Between the soft base of a robotic thumb and its upper part sits a rigid link, 100 a year. Datum: centre of its lower face, z up, −y to the front, +x to the palm. The upper face is centred at (−1.3, −0.3, 8.4) and tips 6° down toward +x. From below come a 4.7 mm locating hub at (6, −7), a sensor lead at (0, −4.5), and a 6 mm steel ferrule at (0.9, 0) that pushes up with 197 N at most. Three 0.8 mm cords enter at (0, −10.3), (−5.5, −0.9) and (5.5, −0.9), pull up to 71 N each, and end on barrels 2.8 × 4.2 mm, reachable from the back; the second must be drawn taut there. A fourth cord passes from the ferrule to the upper face, 6 mm from its centre and 60° from −y toward +x, in 2 mm eyelets. Two 1.6 mm coils, 9.4 apart, are anchored in that face, on a line square to that cord's direction; their middle is 0.5 mm from the face's centre, toward the cord. The next length has a keyed 6 mm bore on that centre, which also takes the lead. The palm's slanted rim limits the +x side.

Four cords, a lead and two coils meet in a link about 8 mm thick, and three of the cords must turn from upward to backward inside it. Such curved channels can't be drilled, so the band is printed, in hard resin because every cord pulls against it.

The ferrule sits 1.2 mm deep and bears on about 24 mm²: 197 / 24 = 8.2 MPa. The three 1.4 mm channels end in open recesses in the back, where the barrels rest on the floor.

For the cord that must be drawn taut, the recess widens into a round well of 5.2 mm above a seat 0.6 mm deep. The barrel can be lifted, turned to twist the cord shorter, and dropped back into the seat at each half turn.

The fourth cord has a straight 2.1 mm hole for its eyelets. The coils get sockets 4.3 mm deep in the upper face, beside a keyed hub for the next length. The +x side is cut to leave a slit along the palm's rim. The band is printed tilted 45° to the front, so that the three curved channels slope all the way and drain.

The model, in FreeCAD:

```python
"""Thumb band."""

import math
import FreeCAD as App
import Part
from FreeCAD import Vector


class Station:
    def __init__(self, x, y, z, lean, left, right, front, back, full, bore):
        self.x, self.y, self.z, self.lean = x, y, z, lean
        self.left, self.right, self.front, self.back = left, right, front, back
        self.full, self.bore = full, bore


RIB = 1.2
low = Station(-44.3, -9, 93.2, -26, 11.2, 42, 13, 13, 2.3, 5)
high = Station(-49.2, -9.3, 100.2, -20, 12.6, 38, 12.6, 13, 2.3, 6)
PAD = 60
CORD = 6
HUB_TURN = 180 / 8
SPINE_HOLE_D = 1.8
SPINE_GAUGE = 9.4
SPINE_SHIFT = 0.5
SPINE_IN_ROOT = 4.3
SPINE_LEAD_IN = 0.3
CONDUIT_TIPS = 0.9
FERRULE_D = 6
FERRULE_L = 3
FERRULE_SEAT = 1.2
FERRULE_PLAY = 0.1
SWING_LEVER = 5.5
MOUND_CORDS = {"opposition": (0, -10.3, 0), "swing": (-SWING_LEVER, -CONDUIT_TIPS, 0), "adductor": (SWING_LEVER, -CONDUIT_TIPS, 0)}
MOUND_HUB = (6, -7, 0)
MOUND_LEAD = (0, -4.5, 0)
BAND_WAYS = {"opposition": [(-2.4, -9.7, 3.1), (-5.9, -6.3, 4), (-7, -1.5, 4.7), (-7.8, 3.2, 4.8)], "swing": [(-4.9, 1.6, 3), (-3.6, 7.5, 4)],
             "adductor": [(5.1, 1.4, 2.7), (3.3, 4.8, 3), (2.2, 7.5, 3)]}
BAND_TURNS = {"opposition": 25}
WELL_D, WELL_SEAT = 5.2, 0.6
CHANNEL_D = 1.4
EYELET_HOLE_D = 2.1
EYELET_SUNK = 0.7
HUB_PLAY, HUB_H, HUB_TAPER, LEAD_HOLE_D = 0.15, 1, 0.4, 1.2
KEY_W, KEY_OUT = 1.2, 1.3
RECESS_W = 4.6
RECESS_H = 3
KNOT_W = 2.2
KNOT_H = 4.4
RIM = [(-9.3, 55, -20, 0.35), (-11.8, 63, -20.3, 0.35), (-14.3, 71, -21, 0.4), (-17.3, 80, -21.5, 0.65), (-20.8, 90, -21, 0.8), (-24.8, 100, -19.5, 0.8),
       (-29.7, 110, -17, 0.8), (-36.3, 119, -14.5, 0.65), (-41.8, 125.5, -12.5, 0.45), (-46, 131, -11, 0.3), (-47.5, 145, -11, 0.3)]
RIM_SLIT = 1.1


def frame(s):
    """A station's place: z along the digit, -y toward the front."""
    return App.Placement(Vector(s.x, s.y, s.z), App.Rotation(Vector(0, 1, 0), s.lean))


def placed(shape, place):
    return shape.transformed(place.toMatrix())


def polar(angle, radius, z=0.0):
    """A point at an angle from the front (-y) toward +x."""
    return Vector(radius * math.sin(math.radians(angle)), -radius * math.cos(math.radians(angle)), z)


def oval(left, right, front, back, full, count=20):
    """Points round a full oval, each quarter with half axes of its own."""
    points = []
    for k in range(count):
        c, s = math.cos(math.radians(97 + 360 * k / count)), math.sin(math.radians(97 + 360 * k / count))
        reach = (abs(c) ** full + abs(s) ** full) ** (-1 / full)
        points.append(Vector((right if c > 0 else left) * reach * c, (back if s > 0 else front) * reach * s, 0))
    return points


def closed(points):
    curve = Part.BSplineCurve()
    curve.interpolate(Points=points, PeriodicFlag=True, Parameters=[float(k) for k in range(len(points) + 1)])
    return Part.Wire([curve.toShape()])


def section(s, place):
    return closed([place.multVec(p) for p in oval(s.left, s.right, s.front, s.back, s.full)])


def rod(start, end, d, past=0.0, end_d=None):
    """A round bar, straight or tapered, that runs past both its ends."""
    run = end - start
    base = start - run * (past / run.Length)
    if end_d is None:
        return Part.makeCylinder(d / 2, run.Length + 2 * past, base, run)
    return Part.makeCone(d / 2, end_d / 2, run.Length + 2 * past, base, run)


def smooth_path(points, first, last):
    """A cubic spline through the points, with the given derivatives at its ends."""
    count = len(points)
    spans = [(q - p).Length for p, q in zip(points, points[1:])]
    slopes = [first] + [Vector(0, 0, 0)] * (count - 2) + [last]
    for _ in range(60):
        for i in range(1, count - 1):
            a, b = spans[i - 1], spans[i]
            pull = (points[i] - points[i - 1]) * (3 * b / a) + (points[i + 1] - points[i]) * (3 * a / b)
            slopes[i] = (pull - slopes[i - 1] * b - slopes[i + 1] * a) * (1 / (2 * (a + b)))

    poles = [points[0], points[0] + first * (spans[0] / 3)]
    for i in range(1, count - 1):
        a, b = spans[i - 1], spans[i]
        p = points[i - 1] + slopes[i - 1] * (a / 3)
        q = points[i] - slopes[i] * (a / 3)
        poles.append(q + (q - p) * (b / a))
    poles += [points[-1] - last * (spans[-1] / 3), points[-1]]

    knots = [0.0]
    for span in spans:
        knots.append(knots[-1] + span)
    curve = Part.BSplineCurve()
    curve.buildFromPolesMultsKnots(poles, [4] + [1] * (count - 2) + [4], knots, False, 3)
    return curve.toShape()


def pipe(path, d):
    start = path.FirstParameter
    circle = Part.makeCircle(d / 2, path.valueAt(start), path.tangentAt(start))
    return Part.Wire([path]).makePipeShell([Part.Wire([circle])], True, False)


def spines(pad=0):
    """Where the two spine coils cross a station, in its own frame."""
    return [polar(pad, SPINE_SHIFT) + polar(pad + 90, side * SPINE_GAUGE / 2) for side in (-1, 1)]


def spine_sockets(depth):
    """The sockets in which the coils are bonded, from z = 0 to depth, each with its lead-in."""
    step = math.copysign(SPINE_LEAD_IN, depth)
    holes = []
    for at in spines(PAD):
        mouth = at - Vector(0, 0, step)
        holes.append(rod(mouth, at + Vector(0, 0, depth), SPINE_HOLE_D))
        holes.append(rod(mouth, at + Vector(0, 0, 2 * step), SPINE_HOLE_D + 4 * SPINE_LEAD_IN, 0, SPINE_HOLE_D - 2 * SPINE_LEAD_IN))
    return holes


def ferrule_seat(play=FERRULE_PLAY):
    return Part.makeCylinder((FERRULE_D + play) / 2, FERRULE_L + play, Vector(CONDUIT_TIPS, 0, FERRULE_SEAT), Vector(0, 0, -1))


def hub(s, turn=0.0, play=0.0):
    """The tapered hub on which the piece above a station is centred, with a key at the back; with play, the room for it"""
    radius, height = s.bore / 2 - HUB_PLAY + play, RIB / 2 + HUB_H + play
    base = Part.makeCylinder(radius, RIB / 2 + 0.2, Vector(0, 0, -0.2))
    taper = Part.makeCone(radius, radius - HUB_TAPER, height - RIB / 2, Vector(0, 0, RIB / 2))
    key = Part.makeBox(radius + KEY_OUT, KEY_W + 2 * play, RIB - 0.1 + play, Vector(0, -KEY_W / 2 - play, -0.1))
    # the key is drawn along +x and turned to the back
    return base.fuse([taper, key]).rotated(Vector(0, 0, 0), Vector(0, 0, 1), 90 + turn)


def recess(depth):
    """The pocket for a tendon's anchor, with room for the knot in its middle; it runs from z = 0 to depth."""
    pocket = Part.makeBox(RECESS_W, RECESS_H, depth, Vector(-RECESS_W / 2, -RECESS_H / 2, 0))
    corners = [e for e in pocket.Edges if abs(e.BoundBox.ZLength - depth) < 0.01]
    pocket = pocket.makeFillet(0.5, corners)
    ellipse = Part.Ellipse(Vector(0, KNOT_H / 2, 0), Vector(-KNOT_W / 2, 0, 0), Vector(0, 0, 0))
    knot = Part.Face(Part.Wire([ellipse.toShape()])).extrude(Vector(0, 0, depth))
    return pocket.fuse(knot).removeSplitter()


def band_recess(name):
    """In the band's frame: the floor of the recess in its back in which a mound tendon ends, with z pointing out of it"""
    turn = App.Rotation(Vector(0, 0, 1), BAND_TURNS.get(name, 0)) * App.Rotation(Vector(1, 0, 0), -90)
    return App.Placement(Vector(*BAND_WAYS[name][-1]), turn)


def band_way(name):
    """In the band's frame: the curved channel from its lower face to that recess. The cord doesn't slide in it."""
    place = band_recess(name)
    start, end = Vector(*MOUND_CORDS[name]) - Vector(0, 0, 0.5), place.multVec(Vector(0, 0, 0.5))
    points = [start] + [Vector(*p) for p in BAND_WAYS[name][:-1]] + [end]
    return smooth_path(points, Vector(0, 0, 1), place.Rotation.multVec(Vector(0, 0, 1)))


def band_flexor():
    """The flexor's way through the band: from just behind the ferrule to the upper face."""
    return Vector(CONDUIT_TIPS, 0, FERRULE_SEAT + EYELET_SUNK), top.multVec(polar(PAD, CORD))


def beyond_rim(shift):
    """All that lies on the thumb's side of the slanted wall behind the rim."""
    outlines = []
    for y in (-30, 30):
        line = [Vector(x + shift - slant * (y - face), y, z) for x, z, face, slant in RIM]
        corners = [line[-1], Vector(-110, y, line[-1].z), Vector(-110, y, line[0].z), line[0]]
        curve = Part.BSplineCurve()
        curve.interpolate(Points=line, Parameters=[float(row[1]) for row in RIM])
        outlines.append(Part.Wire([curve.toShape()] + [Part.LineSegment(p, q).toShape() for p, q in zip(corners, corners[1:])]))
    return Part.makeLoft(outlines, True, True)


home = frame(low).inverse()
top = home.multiply(frame(high))

band = Part.makeLoft([section(low, App.Placement()), section(high, top)], True, False)
band = band.fuse(placed(hub(high, HUB_TURN), top))
band = band.cut(hub(low, 0, HUB_PLAY).translated(Vector(*MOUND_HUB)))
band = band.cut(rod(Vector(*MOUND_LEAD), top.multVec(Vector(0, 0, RIB)), LEAD_HOLE_D, 1.5))
band = band.cut([ferrule_seat(), rod(*band_flexor(), EYELET_HOLE_D, 2)])
band = band.cut([placed(hole, top) for hole in spine_sockets(-SPINE_IN_ROOT)])
for name in MOUND_CORDS:
    band = band.cut([placed(recess(10), band_recess(name)), pipe(band_way(name), CHANNEL_D)])
band = band.cut(placed(rod(Vector(0, 0, WELL_SEAT), Vector(0, 0, 10), WELL_D), band_recess("swing")))
band = band.common(placed(beyond_rim(-RIM_SLIT), home))

result = band
Part.show(result)
```
